- Keeps a rubber track's lugs from leaving a driving sprocket on its outboard side. It turns with the sprocket.
- Datum: the sprocket's axis and middle plane.
- It sits on a plain hub 132 mm in diameter, which runs from 28 to 38 mm outboard. Hub and sprocket are one piece of PA6, cut after the nylon has taken up its moisture. At 28 mm the sprocket's open pockets begin, and the lugs may come no further out.
- A steel ring, 164 mm in diameter, is screwed to the hub afterwards with its inner face at 38.3 mm. It holds the part in place.
- The track's inner face comes as close as 86.5 mm to the axis and must not ride on the part.
- Lugs rub on it with up to 510 N sideways.
- It has to come off by hand when a track is changed, after use in mud.
- 100 a year.

A plain ring does this job, because the steel ring in front already holds it. It needs no screws of its own, and once the steel ring is off it slides away.

The bore is 132.4 mm, 0.4 over the hub, so it comes off by hand. A small chamfer on the inner side helps it start on the hub. The 10 mm thickness fills the hub from 28 to 38 mm and leaves 0.3 mm before the steel ring.

At 172 mm outside diameter its edge is 86 mm from the axis, 0.5 mm below the track's closest approach. The steel ring backs it out to 82 mm, so only the last 4 mm is unsupported against the lugs' 510 N.

The outer edge facing the lugs has a 2.5 mm radius, so they slide in without catching. PA6 suits rubbing rubber and does not rust. The ring is turned from nylon tube, which wastes less than solid round, and the lug face is cut first. The tube must have taken up its moisture before it is cut, as the sprocket's nylon has. Cut dry, the ring would later grow by about 0.6%, which is 0.5 mm at its edge and uses up the gap to the track.

The part in CadQuery (millimetres):

```python
"""Guide ring. Z is the sprocket's axis and points outboard; z = 0 is the lug face, 28 mm outboard of the sprocket's middle plane."""

import cadquery as cq

LEAD_IN = 0.5
DISC_FROM = 28
DISC_EDGE = 2.5
SPROCKET_TO = 38
SPROCKET_HUB_D, GUIDE_D, GUIDE_PLAY = 132, 172, 0.4  # the guide ring sits on the hub, behind the steel ring
GUIDE_BORE, GUIDE_T = SPROCKET_HUB_D + GUIDE_PLAY, SPROCKET_TO - DISC_FROM
GUIDE_RING = [(GUIDE_BORE + 2 * LEAD_IN, 0), (GUIDE_D, 0), (GUIDE_D, GUIDE_T), (GUIDE_BORE, GUIDE_T), (GUIDE_BORE, LEAD_IN)]

body = (
    cq.Workplane("XZ")
    .polyline([(d / 2, z) for d, z in GUIDE_RING])
    .close()
    .revolve(360, (0, 0), (0, 1))
    .faces("<Z")
    .edges(cq.selectors.RadiusNthSelector(-1))
    .fillet(DISC_EDGE)
)

result = body
```
